Turning a knob on this spindle must raise or lower a welding head by 60 mm, and the head must stay where it is left under up to 65 N along the axis. From the inner face of an end plate 7.5 mm thick with an 8 mm bore, the 34 mm long slider with its M8 coarse thread comes as near as 3 mm and runs away from it, in a channel with 12 mm of room across the axis; outside the plate follow a 1.6 mm washer and a knob with an 8 mm bore 12 mm deep and a 3 mm cross hole 4.5 mm from its face. Spatter and dust are about, and the yearly need is 200.

The screw must lock by itself. M8 coarse has a lead angle of 3.2° and holds from a friction of about 0.05, so no brake is needed. The cost is 48 turns for the full 60 mm.

It is turned from 42CrMo4 bar, threaded, cross drilled and blackened. An 11 mm collar, 3 mm thick, fills the gap between slider and end plate and fits the 12 mm channel. It takes thrust one way; the knob, through its washer, takes it the other. The journal leaves 0.25 mm of end play.

The thread is 80 mm long. With the slider at its far end, 20 mm is still engaged, or 2.5 diameters. A relief at the collar lets the threading tool run out.

The 7.96 mm journal runs in the plate and enters the knob by 11 of its 12 mm, so the knob seats on the washer and not on the shaft's end.

The part in build123d (millimetres):

```python
"""Height screw. z = 0 on the collar's face toward the slider, the thread below; the end plate's inner face is at z = 3, and the knob above it."""

from math import radians, tan
from build123d import *

UP = (0, 0, 1)
RIGHT = (1, 0, 0)
PITCH = {3: 0.5, 4: 0.7, 5: 0.8, 6: 1, 8: 1.25, 10: 1.5}  # ISO 261, coarse
LEAD_IN = 0.3
RUN = 0.04  # play of a running fit, off the shaft
KNOB_SEAT = 12
KNOB_PIN_Z = 4.5
SPINDLE_D, COLLAR_D, COLLAR_T = 8, 11, 3
STROKE = 60
END_T = 7.5


def at(point, way=UP, across=None):
    """The place at point whose z looks along way."""
    return Plane(point, x_dir=across, z_dir=way).location


def outline(points, plane=Plane.XY, radius=0):
    with BuildSketch(plane) as sketch:
        with BuildLine():
            Polyline(*points, close=True)
        make_face()
        if radius:
            fillet(sketch.vertices(), radius)
    return sketch.sketch


def turned(profile):
    """A solid of revolution about z, from (radius, z)."""
    with BuildPart() as part:
        revolve(outline(profile, Plane.XZ), Axis.Z)
    return part.part


def feature(profile, way, points, mode=Mode.SUBTRACT):
    shape = turned(profile)
    with Locations(*[at(point, way) for point in points]):
        add(shape, mode=mode)


def point_of(d):
    """Length of a carbide drill's point."""
    return d / 2 * tan(radians(20))


def hole(way, points, d, depth, pointed=False):
    feature([(0, 0), (d / 2, 0), (d / 2, -depth), (0, -depth - pointed * point_of(d))], way, points)


def stepped(start, *steps, edge=LEAD_IN):
    """The outside of a shaft, from (diameter, end) of each step; each outer corner has its chamfer."""
    points, before = [], 0
    for (d, end), after in zip(steps, [s[0] for s in steps[1:]] + [0]):
        points += [(d / 2 - edge, start), (d / 2, start + edge)] if d > before + 2 * edge + 0.3 else [(d / 2, start)]
        points += [(d / 2, end - edge), (d / 2 - edge, end)] if d > after + 2 * edge + 0.3 else [(d / 2, end)]
        start, before = end, d
    return points


def shaft(profile):
    add(turned([(0, profile[0][1]), *profile, (0, profile[-1][1])]))


def threaded_tail(size, length):
    """The outside of a threaded end below z = 0, with its relief at the shoulder."""
    core = size / 2 - 0.7 * PITCH[size]
    ramp, relief = size / 2 - core, 2 * PITCH[size]
    return [(core, -length), (size / 2, ramp - length), (size / 2, -relief - ramp), (core, -relief), (core, 0)]


END_PLAY = 0.25
HEIGHT_REACH = END_T + 1.6 + END_PLAY
LEAD_THREAD_L = STROKE + 20
thread = LEAD_THREAD_L
reach = HEIGHT_REACH

knob = COLLAR_T + reach
with BuildPart() as part:
    shaft(threaded_tail(SPINDLE_D, thread) + stepped(0, (COLLAR_D, COLLAR_T), (SPINDLE_D - RUN, knob + KNOB_SEAT - 1)))
    hole(RIGHT, [(SPINDLE_D / 2, 0, knob + KNOB_PIN_Z)], 3, SPINDLE_D)

result = part.part
```
